A 400 W servo motor's wound stator sits in an aluminium housing, 65 mm long and 56.92 mm in the bore, and this part must fill the space round it, insulate the 230 V windings and give the power plug its seat. Measured from the housing's front end, the 41.3 mm core starts at 10.55 mm; its bore is 34 mm, and a 33.3 mm rotor turns inside. Bracket spigots, 2.8 mm long with O-rings, enter both ends, and a window in the housing's top is open to the rear. The plug's seat lies 32.5 mm above the axis, centred 54.5 mm from the front end and 7.25 mm to one side, with four M2 threads on 20.7 x 14.2 mm. The stator's connection board and the plug's socket, with contacts for three phases and earth, are in place before this part is made, and so is the screw that ties the earth contact to the housing. The socket's shroud, 14.6 x 13.6 mm, stands up through the seat to 35.5 mm above the axis. Windings reach about 130 C, and the joints must keep water out to IP67. We need 50,000 a year.

The material has to flow between fine wires without moving them, and stay hard at 130 C. Bakelite, a thermoset, does both, and I transfer-mould it directly round the stator in its housing.

Two mandrels, with low ribs that reach in between the teeth, shape the bore. It is 34.04 mm at the middle and widens by 0.6 degrees toward each end, so they pull out both ways and the resin never stands closer to the rotor than the iron does. Each end has a register 3 mm deep for a 2.8 mm spigot, so the metal faces meet before the spigot touches resin. At the rear the resin carries that register across the window; without this the O-ring would have a gap in its seat.

The resin fills the window, and its pad rises 2.5 mm above the housing, about 25 x 19 mm. That surrounds the four blind threaded inserts, which are moulded in and so leave no leak path.

The window's edges do leave one. Bakelite doesn't bond reliably to bare aluminium, and the seam between them crosses the rear O-ring's seat in two places, so moulding alone doesn't secure IP67. I therefore have every moulded housing vacuum-impregnated with a sealing resin rated to 150 C, before the brackets go on. What clings to the surface is washed off before the resin is cured, so that the O-rings' seats, the plug's contacts and threads, and the bare end faces that earth the brackets stay clean. Each one is then leak-tested, with an O-ringed bung in each register.

The model, in CadQuery:

```python
"""Body. z points rearward and y up, toward the plug.
Capital names that end in _Z are distances behind the motor's mounting face, which lies 9 mm ahead of the housing's front end."""

import math
import cadquery as cq

FLANGE = 60
RELIEF, RELIEF_R, RELIEF_DRAFT, LOBE_R = 20, 4.75, 1, 2  # corner reliefs clear the mounting screws
BODY_Z = 9
REAR_Z = 74
BODY_L = REAR_Z - BODY_Z
REGISTER_DEPTH = 3
SHEET, SHEETS, TEETH, MIDDLE_Z = 0.35, 118, 12, 40.2
STACK_L = SHEET * SHEETS
STACK_Z, STACK_END_Z = MIDDLE_Z - STACK_L / 2, MIDDLE_Z + STACK_L / 2
STATOR_D = 57
STATOR_BORE = 34
TOOTH_W = 4.8
TIP_Y = 17.9
BACK_Y = 25.2
SLOT_GAP = 1.6
HALF_PITCH = 180 / TEETH
LINER_T = 0.2
INSULATOR_D, CROWN_H, CROWN_R, LIP_H, POST_H, POST_W = 54.4, 2.9, 0.6, 4.7, 6.25, 10
PIN_D = 1
PIN_AT = (2.8, 26)
WIRE_D, WRAP_D, WRAP_H = 0.45, 1.9, 1
BOARD_T, PIN_PROUD = 1.2, 0.3
RING_Z = 68.4
RING_D = 54.8
RING_BORE = 37
RING_TAB = (-5.7, 31.1)
RING_TAB_W = 10
PIP_D, PIP_H = 1.6, RING_Z - STACK_END_Z
PIN_TIP_Z = RING_Z + BOARD_T + PIN_PROUD
MANDREL_DRAFT, BORE_LEAD_IN = 0.6, 0.6
INSULATOR_GATE, SHROUD_GATE, GATE_MARK = (3, 0.9), (2, 0.7), 0.12  # width and depth of the gates; what stays of them lies in the resin
CORE_GRIP = 0.08  # shrunk on at 200 C; 0.03 is left at 100 C
HOUSING_BORE = STATOR_D - CORE_GRIP
MOUTH = (0.25, 0.5)
CORE_STOP_D, CORE_STOP_L, CORE_STOP_RAMP = 56, 0.6, 1
WINDOW_X, WINDOW_Z, WINDOW_R, WINDOW_FLOOR, LEDGE_Y = (-13.9, 6.5), 53, 3, 24.4, 27.8  # the pad is moulded through this window
PAD_X, PAD_Z, PAD_W, PAD_L, PAD_Y, PAD_R, PAD_BLEND = -7.25, 63.5, 25.5, 19, 32.5, 1.5, 0.8
SHROUD_W, SHROUD_L, SHROUD_Y, SHROUD_CHAMFER = 14.6, 13.6, 35.5, 0.8
ROW_PITCH, BLADE_PITCH, BLADE_W, BLADE_T, BLADE_Y = 6.3, 3.1, 3.5, 0.5, 34.7
BRIDGE_Y = 29.4
BRIDGE_H = 1.3
TAIL_W = 0.8
EARTH_X, EARTH_D, LUG_W, LUG_R = -17, 2.5, 4.6, 0.5  # the earth contact's own lug, screwed to the housing's bare ledge
NUT_PITCH, NUT_RIM, NUT_D, NUT_L = (20.7, 14.2), 2.6, 3, 3.5
MOULD_DRAFT = 0.6
CAP_HEADS = {2: (3.8, 1.5), 2.5: (4.5, 2), 3: (5.5, 2.5)}  # ISO 4762: head and key


def tan(angle):
    return math.tan(math.radians(angle))


def cos(angle):
    return math.cos(math.radians(angle))


def turn(point, angle):
    return (point[0] * cos(angle) - point[1] * cos(angle - 90), point[0] * cos(angle - 90) + point[1] * cos(angle))


def deck(y, x=0, z=0):
    """A plane parallel to the top face, with its normal upward."""
    return cq.Plane(origin=(x, y, z), xDir=(1, 0, 0), normal=(0, 1, 0))


QUARTERS = (0, 90, 180, 270)
TOOTH_ANGLES = [2 * HALF_PITCH * k for k in range(TEETH)]
GAP_PLANE = cq.Plane(origin=(0, 0, 0), xDir=(*turn((1, 0), HALF_PITCH), 0), normal=(0, 0, 1))  # x runs between two teeth
PIN_POINTS = [turn((side * PIN_AT[0], PIN_AT[1]), a) for a in TOOTH_ANGLES for side in (1, -1)]
BLADE_XS = [PAD_X + BLADE_PITCH * (1.5 - k) for k in range(4)]  # U, V, W, earth
LUG_Y, LUG_REACH = LEDGE_Y - BRIDGE_Y, BLADE_XS[3] + BLADE_T / 2 - EARTH_X


def revolved(*points):
    """A half section through (radius, z) points, revolved about z."""
    return cq.Workplane("XZ").polyline(points).close().revolve(360, (0, 0, 0), (0, 1, 0))


def around(tool):
    """One copy of the tool for each tooth."""
    return cq.Workplane().newObject([tool.rotate((0, 0, 0), (0, 0, 1), a).val() for a in TOOTH_ANGLES])


def rounded(corners):
    """A polygon through (x, y, corner radius)."""
    sketch = cq.Sketch().polygon([(x, y) for x, y, _ in [*corners, corners[0]]])
    for x, y, r in corners:
        if r:
            sketch = sketch.reset().vertices(cq.selectors.NearestToPointSelector((x, y, 0))).fillet(r)
    return sketch.reset()


def outline():
    """The square with four corner reliefs that body, brackets and cover share."""
    lobe = RELIEF - (FLANGE / 2 - RELIEF - RELIEF_R) * tan(RELIEF_DRAFT)
    root, edge = RELIEF + RELIEF_R * tan(RELIEF_DRAFT), FLANGE / 2
    return rounded([(*turn((x, y), a), r) for a in QUARTERS
                    for x, y, r in ((root, root, RELIEF_R), (lobe, edge, LOBE_R), (-lobe, edge, LOBE_R))])


def housing_bore():
    """The bore as (radius, z): one size for the core and both spigots, with a narrow land that the core stops on."""
    r, stop, shoulder = HOUSING_BORE / 2, CORE_STOP_D / 2, STACK_Z - BODY_Z
    return [(r + MOUTH[0], 0), (r, MOUTH[1]), (r, shoulder - CORE_STOP_L - CORE_STOP_RAMP), (stop, shoulder - CORE_STOP_L), (stop, shoulder), (r, shoulder),
            (r, BODY_L - MOUTH[1]), (r + MOUTH[0], BODY_L)]


def housing_room():
    """What is machined out of the housing: the bore, and the power socket's window and ledge, both open to the rear."""
    room = revolved((0, 0), *housing_bore(), (0, BODY_L))
    for y, left in ((WINDOW_FLOOR, WINDOW_X[0]), (LEDGE_Y, -FLANGE / 2)):
        window = (
            cq.Workplane()
            .box(WINDOW_X[1] - left, SHROUD_Y - y, REAR_Z - WINDOW_Z, centered=False)
            .edges("|Y and <Z")
            .fillet(WINDOW_R)
            .translate((left, y, WINDOW_Z - BODY_Z))
        )
        room = room.union(window)
    return room


def insulator_blank():
    """The end insulator without its rebates and pin holes. Origin: the face that lies on the core."""
    flank, tip, back = TOOTH_W / 2 + LINER_T, TIP_Y + LINER_T, BACK_Y - LINER_T
    # the crown that the wire runs over, and the post that takes its ends
    crown = (
        cq.Workplane()
        .box(2 * flank, back - tip, CROWN_H, centered=(True, False, False))
        .edges("|Y and >Z")
        .fillet(CROWN_R)
        .translate((0, tip, 0))
    )
    post = (
        cq.Workplane()
        .box(POST_W, POST_W, POST_H, centered=(True, False, False))
        .translate((0, back, 0))
        .intersect(cq.Workplane().circle(INSULATOR_D / 2).extrude(POST_H))
    )
    tips = (
        cq.Workplane(GAP_PLANE)
        .polygon(TEETH, 2 * tip / cos(HALF_PITCH))
        .circle(STATOR_BORE / 2 + 0.1)
        .extrude(LIP_H)
        .cut(cq.Workplane(GAP_PLANE).polarArray(tip, 0, 360, TEETH).rect(5, SLOT_GAP).extrude(LIP_H))
    )
    # pips carry the board at the rear; at the front they are idle
    pips = (
        cq.Workplane(origin=(0, 0, POST_H))
        .polarArray(PIN_AT[1], 4 * HALF_PITCH, 360, 4)
        .circle(PIP_D / 2)
        .extrude(PIP_H - POST_H)
    )
    gate = (
        cq.Workplane()
        .box(0.5, *INSULATOR_GATE, centered=(False, True, False))
        .translate((INSULATOR_D / 2 + GATE_MARK - 0.5, 0, 0))
    )
    return (
        cq.Workplane(GAP_PLANE)
        .circle(INSULATOR_D / 2)
        .polygon(TEETH, 2 * back / cos(HALF_PITCH))
        .extrude(CROWN_H)
        .union(around(crown.union(post)))
        .union(tips)
        .union(pips)
        .union(gate)
    )


def coil_blank():
    """The room that one tooth's winding fills, with its two ends wrapped round their pins. Origin: the core's front face."""
    flank, tip, back = TOOTH_W / 2 + LINER_T, TIP_Y + LINER_T, BACK_Y - LINER_T
    build = back * tan(HALF_PITCH) - SLOT_GAP / 2 / cos(HALF_PITCH) - flank
    outer = (
        cq.Sketch()
        .rect(2 * (flank + build), STACK_L + 2 * (CROWN_H + build))
        .vertices()
        .fillet(CROWN_R + build)
        .reset()
    )
    coil = cq.Workplane("XZ", origin=(0, back, STACK_L / 2)).placeSketch(outer).extrude(back - tip, taper=HALF_PITCH)

    x, y, top = 1.2, back - 0.6, STACK_L + POST_H
    run = (PIN_AT[0] - x, PIN_AT[1] - y)
    groove = WIRE_D + 0.1
    end = (
        cq.Workplane(origin=(x, y, top))
        .circle(WIRE_D / 2)
        .extrude(-WIRE_D)
        .union(
            cq.Workplane(origin=(x + run[0] / 2, y + run[1] / 2, top))
            .slot2D(math.hypot(*run) + groove, groove, math.degrees(math.atan2(run[1], run[0])))
            .extrude(WIRE_D)
        )
        .union(cq.Workplane(origin=(*PIN_AT, top)).circle(WRAP_D / 2).extrude(WRAP_H))
    )
    return coil.union(end).union(end.mirror("YZ"))


def connection_board():
    """The connection board: a ring with a tab under the power socket."""
    tab = (
        cq.Workplane(origin=(RING_TAB[0], RING_TAB[1] - 5, RING_Z))
        .rect(RING_TAB_W, 10)
        .extrude(BOARD_T)
        .edges("|Z")
        .fillet(1)
    )
    return (
        cq.Workplane(origin=(0, 0, RING_Z))
        .circle(RING_D / 2)
        .extrude(BOARD_T)
        .union(tab)
        .edges("|Z")
        .filter(lambda e: RING_BORE / 2 < e.Center().y < RING_TAB[1] - 2)  # where the tab leaves the ring
        .fillet(1)
        .cut(cq.Workplane(origin=(0, 0, RING_Z)).circle(RING_BORE / 2).extrude(BOARD_T))
    )


def fork_corners():
    """The two blades of a contact as (x, y, corner radius): x rearward from the socket's middle, y up from its bridge's underside."""
    outer, inner, top = (ROW_PITCH + BLADE_W) / 2, (ROW_PITCH - BLADE_W) / 2, BLADE_Y - BRIDGE_Y
    return [(outer, top, 0.4), (inner, top, 0.4), (inner, BRIDGE_H, 0.4), (-inner, BRIDGE_H, 0.4), (-inner, top, 0.4), (-outer, top, 0.4), (-outer, 0, 0.3)]


def contact_corners():
    """A phase's contact, with its tail for the board."""
    tail = PIN_TIP_Z - PAD_Z
    return [*fork_corners(), (tail, 0, 0.25), (tail, TAIL_W, 0.25), (fork_corners()[0][0], TAIL_W, 0)]


def earth_corners(end, radius):
    """The earth contact, with its stem running down to y = end."""
    return [*fork_corners(), (-LUG_W / 2, 0, 0.3), (-LUG_W / 2, end, radius), (LUG_W / 2, end, radius), (LUG_W / 2, 0, 0.3), (fork_corners()[0][0], 0, 0.3)]


def make_power_contact():
    return cq.Workplane().placeSketch(rounded(contact_corners())).extrude(BLADE_T)


def make_earth_contact():
    """One piece of metal from the blades to the housing, its lug filled by the screw."""
    bend = LUG_R + BLADE_T
    elbow = (
        cq.Workplane("YZ", origin=(0, LUG_Y + bend, bend))
        .moveTo(-bend, 0)
        .threePointArc((-bend * cos(45), -bend * cos(45)), (0, -bend))
        .lineTo(0, -LUG_R)
        .threePointArc((-LUG_R * cos(45), -LUG_R * cos(45)), (-LUG_R, 0))
        .close()
        .extrude(LUG_W / 2, both=True)
    )
    lug = (
        cq.Workplane(deck(LUG_Y, 0, LUG_REACH))
        .moveTo(LUG_W / 2, LUG_REACH - bend)
        .lineTo(LUG_W / 2, 0)
        .threePointArc((0, -LUG_W / 2), (-LUG_W / 2, 0))
        .lineTo(-LUG_W / 2, LUG_REACH - bend)
        .close()
        .extrude(BLADE_T)
    )
    return (
        cq.Workplane()
        .placeSketch(rounded(earth_corners(LUG_Y + bend, 0)))
        .extrude(BLADE_T)
        .union(elbow)
        .union(lug)
    )


def socket_contacts():
    """U, V, W and earth, each in its place."""
    contacts = [*3 * [make_power_contact()], make_earth_contact()]
    places = [cq.Location(cq.Plane(origin=(x + BLADE_T / 2, BRIDGE_Y, PAD_Z), xDir=(0, 0, 1), normal=(-1, 0, 0))) for x in BLADE_XS]
    return cq.Workplane().newObject([contact.val().moved(place) for place, contact in zip(places, contacts)])


def power_socket_blank():
    """The shroud round the blades, with its wells filled. Its underside rests on the board's tab."""
    place = deck(RING_TAB[1], PAD_X, PAD_Z)
    shroud = cq.Sketch().rect(SHROUD_W, SHROUD_L).vertices(">Y").chamfer(SHROUD_CHAMFER).reset()
    gate = (
        cq.Workplane(place)
        .center(SHROUD_W / 2 + GATE_MARK - 0.25, 0)
        .rect(0.5, SHROUD_GATE[0])
        .extrude(SHROUD_GATE[1])
    )
    return cq.Workplane(place).placeSketch(shroud).extrude(SHROUD_Y - RING_TAB[1], taper=MOULD_DRAFT).union(gate)


def plug_nut_blanks():
    rims = cq.Workplane(deck(PAD_Y, PAD_X, PAD_Z)).rarray(*NUT_PITCH, 2, 2).circle(NUT_RIM / 2).extrude(-1)
    nuts = cq.Workplane(deck(PAD_Y - 1, PAD_X, PAD_Z)).rarray(*NUT_PITCH, 2, 2).circle(NUT_D / 2).extrude(1 - NUT_L)
    return rims.union(nuts)


def wound_stator():
    """All that stands in the housing when the body is moulded, in the body's coordinates. Its closed gaps stay free of resin."""
    reach = (BACK_Y - LINER_T) / cos(HALF_PITCH)
    side = reach - SLOT_GAP / 2 * tan(HALF_PITCH)
    # the needle's gap between two coils
    gap = (
        cq.Workplane(GAP_PLANE)
        .polyline([(10, -SLOT_GAP / 2), (side, -SLOT_GAP / 2), (reach, 0), (side, SLOT_GAP / 2), (10, SLOT_GAP / 2)])
        .close()
        .extrude(STACK_L)
    )
    core = (
        cq.Workplane()
        .circle(STATOR_D / 2)
        .circle(STATOR_BORE / 2)
        .extrude(STACK_L)
        .cut(around(gap))
        .translate((0, 0, STACK_Z))
    )
    insulator = insulator_blank()
    # the crevice between the front insulator and the core's stop
    crevice = (
        cq.Workplane(origin=(0, 0, STACK_Z))
        .circle(STATOR_D / 2)
        .circle((INSULATOR_D - 1) / 2)
        .extrude(-(CORE_STOP_L + CORE_STOP_RAMP))
    )
    pins = (
        cq.Workplane(origin=(0, 0, STACK_END_Z + POST_H))
        .pushPoints(PIN_POINTS)
        .circle(PIN_D / 2)
        .extrude(PIN_TIP_Z - STACK_END_Z - POST_H)
    )
    earth_screw = cq.Workplane(deck(LEDGE_Y + BLADE_T, EARTH_X, PAD_Z)).circle(CAP_HEADS[EARTH_D][0] / 2).extrude(EARTH_D)
    return (
        core
        .union(insulator.rotate((0, 0, 0), (0, 1, 0), 180).translate((0, 0, STACK_Z)))
        .union(insulator.translate((0, 0, STACK_END_Z)))
        .union(crevice)
        .union(around(coil_blank().translate((0, 0, STACK_Z))))
        .union(pins)
        .union(connection_board())
        .union(socket_contacts())
        .union(earth_screw)
        .union(power_socket_blank())
        .union(plug_nut_blanks())
        .translate((0, 0, -BODY_Z))
    )


def body_skin():
    """The resin before the stator's room is taken out: it fills the housing's bore and window, and forms the pad. Origin: on the axis, at the housing's front end."""
    middle, mandrel = MIDDLE_Z - BODY_Z, STATOR_BORE / 2 + 0.02
    pad_z, foot = PAD_Z - BODY_Z, FLANGE / 2 - LOBE_R - 1
    lean = (foot - RELIEF - RELIEF_R) * tan(RELIEF_DRAFT)
    # the pad runs flush into the corner relief
    pad = (
        cq.Workplane(deck(foot, PAD_X, pad_z))
        .placeSketch(cq.Sketch().rect(PAD_W - 2 * lean, PAD_L).vertices().fillet(PAD_R).reset())
        .extrude(PAD_Y - foot, taper=RELIEF_DRAFT)
    )
    blend = (
        cq.Workplane("YZ", origin=(LOBE_R - RELIEF, FLANGE / 2 + PAD_BLEND, pad_z - PAD_L / 2 + 0.1 - PAD_BLEND))
        .moveTo(-PAD_BLEND, 0)
        .threePointArc((-PAD_BLEND * cos(45), PAD_BLEND * cos(45)), (0, PAD_BLEND))
        .lineTo(-PAD_BLEND, PAD_BLEND)
        .close()
        .extrude(PAD_W - LOBE_R - PAD_R)
    )
    skin = cq.Workplane().placeSketch(outline()).extrude(BODY_L).union(pad).union(blend).intersect(housing_room())
    # the two mandrels carry the registers on across the window, and give the bore its lead-ins
    # the seam at the window's edges crosses the rear register, and is vacuum-impregnated after moulding
    for end, way, register in ((0, 1, housing_bore()[:2]), (BODY_L, -1, housing_bore()[:-3:-1])):
        floor = end + way * REGISTER_DEPTH
        mouth = mandrel + abs(floor - middle) * tan(MANDREL_DRAFT)
        skin = skin.cut(revolved((0, end), *register, (register[1][0], floor), (mouth + BORE_LEAD_IN, floor), (mouth, floor + way * BORE_LEAD_IN),
                                 (mandrel, middle), (0, middle)))
    return skin


result = body_skin().cut(wound_stator())
```
